Height hold on this small quadcopter relies on a pressure sensor that sits near four rotors. Moving air of about 6 m/s upsets the reading; slow changes of air pressure must still get through. We need a shield over the sensor.

The sensor is 2.5 mm (x) by 2 mm (y) and stands 0.95 mm above a flat circuit board. Its port is in the top and must stay free of anything that could seal it. The shield may use the bare board round the sensor. An antenna wire passes about 6.7 mm above the board and must not be touched. The craft lands hard and falls from 1 m, so the shield has to stay put. One per craft, 200,000 craft a year.

Air at 6 m/s carries 0.5 x 1.2 x 36 = 22 Pa, which the sensor would read as nearly 2 m of height. A solid cap would stop the stream but could also seal off the pressure. Open-cell foam slows the air and lets pressure through.

The block is 4.6 mm square. Round the 2.5 x 2 mm sensor that leaves a border of at least 1 mm for adhesive on the board, clear of the port. At 3.5 mm high it keeps about 2.5 mm of foam above the sensor, and stays some 3 mm below the antenna.

It is a plain block, die cut from sheet with 0.6 mm corners. The soft foam gives way over the sensor, so no pocket is needed.

CAD program (FreeCAD, mm):

```python
"""Barometer foam."""

import FreeCAD as App
import Part
from FreeCAD import Vector

FOAM_W, FOAM_H, FOAM_CORNER = 4.6, 3.5, 0.6  # open-cell: it keeps the rotors' wash off the barometer

foam = Part.makeBox(FOAM_W, FOAM_W, FOAM_H, Vector(-FOAM_W / 2, -FOAM_W / 2, 0))
upright = [e for e in foam.Edges if e.BoundBox.ZLength > FOAM_H / 2]
foam = foam.makeFillet(FOAM_CORNER, upright)

result = foam
Part.show(result)
```
